- The nozzle on which a disposable 1,000 µl pipette tip seals; air passes through it.
- 96 per machine at 9 mm pitch: 14,400 a year.
- Datum: the underside of an aluminium block with reamed 6.2 mm bores.
- In each bore a piston comes down to 7.8 mm above the datum.
- A retainer plate under the block has 7.9 mm holes and leaves a gap of 2.05 mm below the datum.
- A stripper plate with 8.05 mm holes rests between 17.5 and 25.5 mm below the datum, and moves down 5 mm to push tips off.
- The nozzle ends 36 mm below the datum. Tips fit a taper of 6.8 mm at that end, widening 0.07 mm per mm.
- Each tip is pressed on with 5 N and takes about as much to remove.
- Wiped with ethanol.

Tips wedge on and slide off thousands of times, so the nozzle needs a smooth, tough surface that ethanol does not attack. PEEK gives that and turns cleanly to size.

The taper runs for 13 mm, from 6.8 to 7.71 mm. A seated tip can rise only 10.5 mm before it meets the stripper, so it always seals on the taper. Above it the shank stays at 7.71 mm and clears the stripper's holes by 0.17 mm a side.

At the top a 6.28 mm spigot is pressed into the 6.2 mm bore. The 1.3% squeeze seals and holds it. It is 6 mm long, so the piston stays 1.8 mm away. Stripping does not rely on the press fit: a collar of 8.5 × 2 mm rests on the retainer plate.

The 3.6 mm bore leaves a 1.6 mm wall at the tip end. The long taper is turned against a tailstock, because the slender shank would bend away from the tool; the spigot follows in a second holding.

The part in CadQuery (millimetres):

```python
"""Tip cone. It stands with its tip end on z = 0; the datum, the block's underside, is z = 36."""

import cadquery as cq

BLOCK_Z = (36, 94)
COLLAR = 2
CONE = [(3.4, 0), (3.855, 13), (3.855, BLOCK_Z[0] - COLLAR), (4.25, BLOCK_Z[0] - COLLAR), (4.25, BLOCK_Z[0]), (3.14, BLOCK_Z[0]), (3.14, 41.5), (2.9, 42)]
CONE_BORE = 3.6
profile = [(CONE_BORE / 2, 0), *CONE, (CONE_BORE / 2, CONE[-1][1])]

result = cq.Workplane("XZ").polyline(profile).close().revolve(360, (0, 0, 0), (0, 1, 0))
```
